- Bearing for the main pivot of a grapple arm; two share each pivot, one at each end of a steel sleeve.
- Sleeve, measured from its end face: a seat of 95 mm diameter and 58 mm depth, ending at a shoulder of 90 mm bore. The outer 8 mm of the seat belong to a wiper.
- Pin: hardened and ground, 79.8 mm across. It stands still while the arm swings 58° and back, slowly, several times a minute.
- Load: up to 370 kN on each bush when the arm hits its stop.
- Grease is pumped into the room between the two bushes and must reach the whole bearing, even under load.
- Sand and salt water outside the wiper.
- Must be replaceable. 400 a year.

370 kN on 80 × 50 mm is 92 MPa, with grit never far away. That asks for a hard surface on a tough core: 16MnCr5, turned from tube, carburised, then ground outside and in.

The length of 50 mm fills the seat between shoulder and wiper. The outside is 95.07 mm, a press fit that holds without pin or screw and can still be pressed out. The bore is made 80 mm. Pressing in takes about 0.06 mm from it, which leaves some 0.14 mm of play on the pin for grease. Both ends have 1 mm lead-ins, inside and out.

A swinging joint never carries grease right round as a turning shaft does. So a spiral groove, 0.8 mm deep with a 15 mm lead, runs through the bore from end to end. It takes grease from the room behind the bush across the loaded side and out to the wiper, and pushes grit out with it.

The part in FreeCAD (millimetres):

```python
"""Pivot bush."""

import math
import FreeCAD as App
import Part
from FreeCAD import Vector

FOOT_PIN_D = 60
EAR_PIN_D = 50
PIVOT_PIN_D = 80  # inside the fork, for the 740 kN of a tine that closes on its stop
PIVOT_COLLAR = (110, 38)  # outside, width
FOOT_COLLAR = (95, 35)
EAR_COLLAR = (85, 35)
PIVOT_BUSH = (95, 50, 8)  # seat, length, width of its wiper
FOOT_BUSH = (72, 30, 5)
EAR_BUSH = (62, 30, 5)
SPIRAL_LEAD, SPIRAL_DEPTH, SPIRAL_FLOOR, SPIRAL_ANGLE = 15, 0.8, 1.5, 60  # the grease groove in the bore of every bush
BUSH_PRESS = 0.07
PIN_PROUD = 3
HANGER_PIN_PROUD = 18
END_FLOAT = 2
LEAD_IN = 1
TINE_W = 180
SLEEVE_L = 206
CHEEK_Y = SLEEVE_L / 2 + END_FLOAT
CHEEK_T = 35
CHEEK_OUT = CHEEK_Y + CHEEK_T
EYE_W = 76
FORK_Y = EYE_W / 2 + END_FLOAT
RIB_T = 25
LUG_T = 35
LUG_GAP = 250
LUG_OUT = LUG_GAP / 2 + LUG_T
PINS = {"pivot": (PIVOT_PIN_D, PIVOT_COLLAR, CHEEK_OUT, PIN_PROUD), "foot": (FOOT_PIN_D, FOOT_COLLAR, TINE_W / 2, PIN_PROUD),
        "ear": (EAR_PIN_D, EAR_COLLAR, FORK_Y + RIB_T, PIN_PROUD), "hanger": (FOOT_PIN_D, FOOT_COLLAR, LUG_OUT, HANGER_PIN_PROUD)}
BUSHES = {"pivot": PIVOT_BUSH, "foot": FOOT_BUSH, "ear": EAR_BUSH}


def section(points):
    """The half section (radius, z) of a round piece, ready to revolve about Z."""
    return Part.Face(Part.makePolygon([Vector(r, 0, z) for r, z in points + points[:1]]))


def ring_section(inside, outside, length, c=LEAD_IN):
    a, b = inside / 2, outside / 2
    return [(a + c, 0), (b - c, 0), (b, c), (b, length - c), (b - c, length), (a + c, length), (a, length - c), (a, c)]


def cut_grease_spiral(body, bore, length):
    """A right-hand groove from end to end, which takes the grease across the loaded side. It passes +x at half length."""
    turns = math.ceil(length / 2 / SPIRAL_LEAD + 0.2)
    start, floor, air = length / 2 - turns * SPIRAL_LEAD, bore / 2 + SPIRAL_DEPTH, bore / 2 - LEAD_IN
    mouth = SPIRAL_FLOOR / 2 + (floor - air) * math.tan(math.radians(SPIRAL_ANGLE / 2))
    outline = section([(air, -mouth), (floor, -SPIRAL_FLOOR / 2), (floor, SPIRAL_FLOOR / 2), (air, mouth)])
    helix = Part.Wire(Part.makeHelix(SPIRAL_LEAD, SPIRAL_LEAD, bore / 2).Edges)
    turn = helix.makePipeShell([outline.OuterWire], True, True)
    for k in range(2 * turns):
        body = body.cut(turn.translated(Vector(0, 0, start + k * SPIRAL_LEAD)))
    return body


def bush_section(kind):
    seat, length, _ = BUSHES[kind]
    return ring_section(PINS[kind][0], seat + BUSH_PRESS, length)


kind = "pivot"

bush = section(bush_section(kind)).revolve(Vector(0, 0, 0), Vector(0, 0, 1), 360)
bush = cut_grease_spiral(bush, PINS[kind][0], BUSHES[kind][1])

result = bush
Part.show(result)
```
